A heavy gantry carriage runs on two rails along a floor track. This part carries one rail from end to end.

- Below: steel plates on grout, without gaps, their top 20 mm above the floor; the beam is welded to them, and they are anchored to the floor only every 795 mm
- Above: a rail seat bar 70 mm wide, its underside 160 mm above the floor
- Ends: upright plates, 3,260 mm apart inside
- At each end a buffer stop is held on top by two M16 screws, 38 mm apart across the track and 20 mm from the end plate. Their nut plate, 70 x 40 x 20 mm, lies against the underside of the wall that the stop stands on.
- Load: down from one runner block, 135 mm long, anywhere along the rail; 21 kN in use, up to 80 kN in a buffer stop
- The carriage's boom overhangs one rail and lifts the other: there one block pulls up with as much as 15 kN in use and 75 kN in a buffer stop. Both rails have the same beam.
- Indoor, dusty
- 40 needed a year

The beam fills the 140 mm between floor plates and seat bar. Under a load from above it is supported along its whole length, and needs two upright walls and a flat top. Grout can't hold it down, so a beam that is lifted bends between the anchored places.

Box section of S355, 100 x 140 x 10 mm, gives both, and only has to be sawn to 3,260 mm. Its 15 mm corners leave a flat of exactly 70 mm, so the seat bar lies fully on it. In a buffer stop one block puts 80,000 / (2 x 10 x 135) = 30 MPa on the two walls, even without any spread through rail and seat. The top wall carries more: the seat bar's edges stand 10 mm inside the middles of the upright walls, and bend it with up to 40,000 x 10 / (135 x 10² / 6) = 178 MPa, half of the steel's yield strength of 355 MPa.

A block that lifts the beam midway between two anchored places bends it with 75,000 x 795 / 4 = 14.9 million N mm. Over the section modulus of 151,000 mm³ that is 99 MPa, which the section also bears.

The inside is 80 mm wide, so the 70 mm nut plate goes in from the open end before the end plate is welded on. Two 17.5 mm holes at each end pass the M16 screws. They go through the top wall only; the bottom stays whole. The beam is painted together with the welded track.

CAD program (build123d, mm):

```python
"""Track beam. x runs along the track; the origin is the middle of the beam, 90 mm above the floor."""

from collections import namedtuple
from build123d import *

Thread = namedtuple("Thread", "pitch clear sink head key")
M = {3: Thread(0.5, 3.2, 6.5, 5.5, 2.5), 4: Thread(0.7, 4.5, 8, 7, 3), 6: Thread(1, 6.6, 11, 10, 5), 8: Thread(1.25, 9, 15, 13, 6),
     10: Thread(1.5, 11, 18, 16, 8), 12: Thread(1.75, 13.5, 20, 18, 10), 16: Thread(2, 17.5, 26, 24, 14),
     20: Thread(2.5, 22, 33, 30, 17)}
TRACK_L = 3300
BEAM_W, BEAM_H, BEAM_WALL, BEAM_R = 100, 140, 10, 15
END_T = 20
BEAM_L = TRACK_L - 2 * END_T
X_STOP = (140, 40, 75)
X_STOP_HOLES = 38
UP = (Align.CENTER, Align.CENTER, Align.MIN)
SIDES = (-1, 1)


def grid(dx, dy, at=(0, 0)):
    return [(at[0] + s * dx / 2, at[1] + t * dy / 2) for s in SIDES for t in SIDES]


def holes(points, d, z0, z1):
    with Locations(*[(x, y, z0) for x, y in points]):
        Cylinder(d / 2, z1 - z0, align=UP, mode=Mode.SUBTRACT)


def box_section(length, width, height, wall, radius):
    with BuildPart() as part:
        with BuildSketch(Plane.YZ):
            RectangleRounded(width, height, radius)
            RectangleRounded(width - 2 * wall, height - 2 * wall, radius - wall, mode=Mode.SUBTRACT)
        extrude(amount=length / 2, both=True)
    return part.part


with BuildPart() as beam:
    add(box_section(BEAM_L, BEAM_W, BEAM_H, BEAM_WALL, BEAM_R))
    holes(grid(BEAM_L - X_STOP[1], X_STOP_HOLES), M[16].clear, BEAM_H / 2 - BEAM_WALL, BEAM_H / 2)

result = beam.part
```
